Where a flat three-core lead leaves a small plastic case, something must close the opening and keep tugs and bends away from the solder joints inside.

- Lead: 3.75 x 1.25 mm, threaded through before it is soldered.
- Opening: in a 1.5 mm end wall, 5.8 mm wide at its floor and about 6.1 mm at the top, 2.9 mm high once the two case halves are closed on it. The lead's middle lies 1.5 mm above the floor.
- A circuit board's edge stands 1.1 mm behind the wall.
- Outside, no more than 7 mm may stick out.
- Greasy fingers, room temperature, 200,000 units a year.

A moulded NBR grommet does both jobs: it stands up to grease, and it is soft enough to be clamped. The halves close round it, so it needs no other fixing.

The neck is 5.8 mm wide but 3.3 mm high. In a 2.9 mm opening the case squeezes it by 0.4 mm, and that presses the rubber onto the lead. Flanges of 7.2 x 4.2 mm on both sides of the wall cover the opening's edges and stop the grommet from being pulled out or pushed in. At 0.9 mm thick, the inner one clears the board.

Outside, a sleeve tapers from 6.6 x 3.6 mm to 5.3 x 2.9 mm and ends 5.5 mm from the wall. It gets softer toward its tip, so the lead bends in a curve and not at a sharp edge.

The slot has the lead's own size, 3.75 x 1.25 mm, formed by a side core. The mould parts along the lead.

The part in build123d (millimetres):

```python
"""Grommet."""

from math import radians, tan
from build123d import *

body_wall = 1.5  # middle case and bottom cover
draft = 0.5
lower_seam = 7
lip_height = 0.8  # lips line the seams
wire_d = 1.25
lead_z = 4.8
grommet_neck = (5.8, 3)
grommet_flange = (7.2, 4.2, 0.9)
grommet_root = (6.6, 3.6)
grommet_tip = (5.3, 2.9)
grommet_reach = 5.5
grommet_corner = 0.4
grommet_squeeze = 0.4  # the closed case squeezes the neck by this, and so clamps the lead


def lean(height, angle=draft):
    """How far a drafted face moves over a height."""
    return height * tan(radians(angle))


def lead_section():
    with BuildSketch(Plane.YZ) as section:
        SlotOverall(3 * wire_d, wire_d)
    return section.sketch


# Its origin lies on the lead's middle, in the case's outer face.
neck = (grommet_neck[0], 2 * (lower_seam - lip_height - lead_z))
with BuildPart() as grommet:
    for start in (0, -body_wall - lean(lower_seam) - grommet_flange[2]):
        with BuildSketch(Plane.YZ.offset(start)):
            RectangleRounded(*grommet_flange[:2], grommet_corner)
        extrude(amount=grommet_flange[2])
    with BuildSketch(Plane.YZ):
        with Locations((0, (neck[1] - grommet_neck[1]) / 4)):
            Rectangle(neck[0], (neck[1] + grommet_neck[1]) / 2 + grommet_squeeze)
    extrude(amount=-body_wall - lean(lower_seam))
    with BuildSketch(Plane.YZ.offset(grommet_flange[2])):
        RectangleRounded(*grommet_root, grommet_corner)
    with BuildSketch(Plane.YZ.offset(grommet_reach)):
        RectangleRounded(*grommet_tip, grommet_corner)
    loft(ruled=True)
    extrude(lead_section(), amount=grommet_reach, both=True, mode=Mode.SUBTRACT)

result = grommet.part
```
